- Fixed panel left of a machine tool's loading opening. The sliding door parks behind it, and one must see through both.
- Datum: x from the machine's left side, y rearward from the panel's face, z from the floor, in mm.
- Width up to the loading opening: 616.
- Apron below: top at z = 760, M5 threads at x = 75, 315 and 555, y = 14.
- Roof above: underside at z = 1828, M5 screws at x = 75 and 555, y = 14.
- Side panel: its front flange lies at y = 25, x = 0 to 25. M5 screws come forward through it at x = 14, z = 1000, 1380 and 1760.
- Door: its face passes at y = 30, from x = 28 when open.
- Window: 405 x 435 clear, centred at x = 307, z = 1473, in line with the open door's. Its pane sits in a ring 485 x 515 behind the face.
- A holster hangs on M5 screws at (518, 876) and (537, 804).
- Five M5 blanking screws sit in the face, at x = 18 and 71, z = 900 and 948, and at (48, 1272).
- Coolant behind. 400 a year.

The door sets the depth: everything behind the face must end before y = 30.

- **Flanges:** all are 25 mm deep, 5 mm clear of the door. The lower one has clearance holes for the apron's screws, and the upper one has threads for the roof's.
- **Left edge:** the flange turns in again by 25 mm, which gives the side panel a face to bolt to from inside. It ends 3 mm before the open door's edge.
- **Right edge:** its flange stiffens the jamb and turns the cut edge away from the operator.
- **Window:** the opening has 28 mm corner radii. The pane's seat is welded on behind, so no window screws pierce the face.
- **Threads in the face:** two for the holster, and five more that take blanking screws.
- **Lower corners:** the bend reliefs leave a gap about 5 mm square through the face at each end of the lower flange. It runs on under the left and right flanges as a slot 5 mm high and 25 mm deep, open to the side, and coolant that runs down the panel would get out through either. Both corners are therefore filled from inside with polyurethane sealant over the flanges' whole depth, but no further back, once the panel is bolted to the apron and before the side panel covers the left one. There the apron's own bend relief lies under the gap, another 5 mm high, and is filled with it. Tape over the face and the side holds the sealant flush until it has set.

The panel is 2 mm DC01, laser cut and bent without press tools. Cut edges are brushed to a 0.3 mm break where hands meet them. It is powder coated after welding.

CAD program (CadQuery, mm):

```python
"""Left front panel. x = 0 is the machine's middle, 775 to the right of the brief's datum; y and z are the brief's."""

import cadquery as cq

HALF = 775
TOP = 1830
SEAM = 760
SHEET, LIP = 2, 25  # panel thickness, which is also the bend radius; usual flange
EDGE_BREAK = 0.3  # brushed onto the cut edges of sheet that a hand meets
SCREW, CLEARANCE = 5, 5.5

EAVES = TOP - SHEET
JAMB_LEFT = -159
WINDOW_X = -468
WINDOW_Z = 1473
WINDOW_W = 405
WINDOW_H = 435
CORNER_SCREWS = [(14 - HALF, z) for z in (1000, 1380, 1760)]
SEAM_SCREWS = [(x, 14) for x in (-700, -460, -220)]
ROOF_SCREWS = [(x, 14) for x in (-700, -220)]
BLANKING_SCREWS = [(-757, 900), (-757, 948), (-704, 900), (-704, 948), (-727, 1272)]
HOLSTER_SCREWS = [(-257, 876), (-238, 804)]

SETBACK = 2 * SHEET  # outside radius of a bend
RELIEF = SETBACK + 1  # left free at the ends of each flange; the lower corners are filled with sealant at assembly
WIDTH = JAMB_LEFT + HALF
HEIGHT = EAVES - SEAM
MID_X = (JAMB_LEFT - HALF) / 2
MID_Z = (EAVES + SEAM) / 2

edge = EDGE_BREAK


def bend(origin, inward, along):
    """Starts a flange's section at the sheet: x runs inward from the panel's edge, y is depth."""
    return (
        cq.Workplane(cq.Plane(origin=origin, xDir=inward, normal=along))
        .moveTo(SETBACK + 0.5, 0)
        .lineTo(SETBACK, 0)
        .tangentArcPoint((0, SETBACK), relative=False)
    )


def finish(section, length):
    """Closes a section along the inside of the bend and extrudes it about the middle of the edge."""
    return (
        section.lineTo(SHEET, SETBACK)
        .tangentArcPoint((SETBACK, SHEET), relative=False)
        .lineTo(SETBACK + 0.5, SHEET)
        .close()
        .extrude(length / 2 - RELIEF, both=True)
    )


def flange(origin, inward, along, length):
    """A plain flange, with its free edge broken."""
    section = (
        bend(origin, inward, along)
        .lineTo(0, LIP - edge)
        .lineTo(edge, LIP)
        .lineTo(SHEET - edge, LIP)
        .lineTo(SHEET, LIP - edge)
    )
    return finish(section, length)


def return_flange(origin, inward, along, length):
    """A flange that turns back in."""
    section = (
        bend(origin, inward, along)
        .lineTo(0, LIP - SETBACK)
        .tangentArcPoint((SETBACK, LIP), relative=False)
        .lineTo(LIP - edge, LIP)
        .lineTo(LIP, LIP - edge)
        .lineTo(LIP, LIP - SHEET + edge)
        .lineTo(LIP - edge, LIP - SHEET)
        .lineTo(SETBACK, LIP - SHEET)
        .tangentArcPoint((SHEET, LIP - SETBACK), relative=False)
    )
    return finish(section, length)


# flat sheet with its window
window = (
    cq.Workplane("XZ", origin=(WINDOW_X, 0, WINDOW_Z))
    .rect(WINDOW_W, WINDOW_H)
    .extrude(-SHEET)
    .edges("|Y")
    .fillet(28)
)
front = (
    cq.Workplane("XZ", origin=(MID_X, 0, MID_Z))
    .rect(WIDTH - 2 * SETBACK, HEIGHT - 2 * SETBACK)
    .extrude(-SHEET)
    .cut(window)
)
front = (
    front.faces("<Y or >Y")
    .edges(
        cq.selectors.BoxSelector(
            (WINDOW_X - WINDOW_W / 2 - 1, -1, WINDOW_Z - WINDOW_H / 2 - 1),
            (WINDOW_X + WINDOW_W / 2 + 1, SHEET + 1, WINDOW_Z + WINDOW_H / 2 + 1),
        )
    )
    .chamfer(edge)
)

# flanges: bottom, right, top, left
front = (
    front.union(flange((MID_X, 0, SEAM), (0, 0, 1), (-1, 0, 0), WIDTH))
    .union(flange((JAMB_LEFT, 0, MID_Z), (-1, 0, 0), (0, 0, -1), HEIGHT))
    .union(flange((MID_X, 0, EAVES), (0, 0, -1), (1, 0, 0), WIDTH))
    .union(return_flange((-HALF, 0, MID_Z), (1, 0, 0), (0, 0, 1), HEIGHT))
)

# clearance holes in the bottom flange
front = front.cut(
    cq.Workplane("XY", origin=(0, 0, SEAM))
    .pushPoints(SEAM_SCREWS)
    .circle(CLEARANCE / 2)
    .extrude(SHEET)
)

# tapped holes in the return flange, the top flange and the sheet
front = (
    front.cut(
        cq.Workplane("XZ", origin=(0, LIP, 0))
        .pushPoints(CORNER_SCREWS)
        .circle(SCREW / 2)
        .extrude(SHEET)
    )
    .cut(
        cq.Workplane("XY", origin=(0, 0, EAVES))
        .pushPoints(ROOF_SCREWS)
        .circle(SCREW / 2)
        .extrude(-SHEET)
    )
    .cut(
        cq.Workplane("XZ")
        .pushPoints(BLANKING_SCREWS + HOLSTER_SCREWS)
        .circle(SCREW / 2)
        .extrude(-SHEET)
    )
)

result = front
```
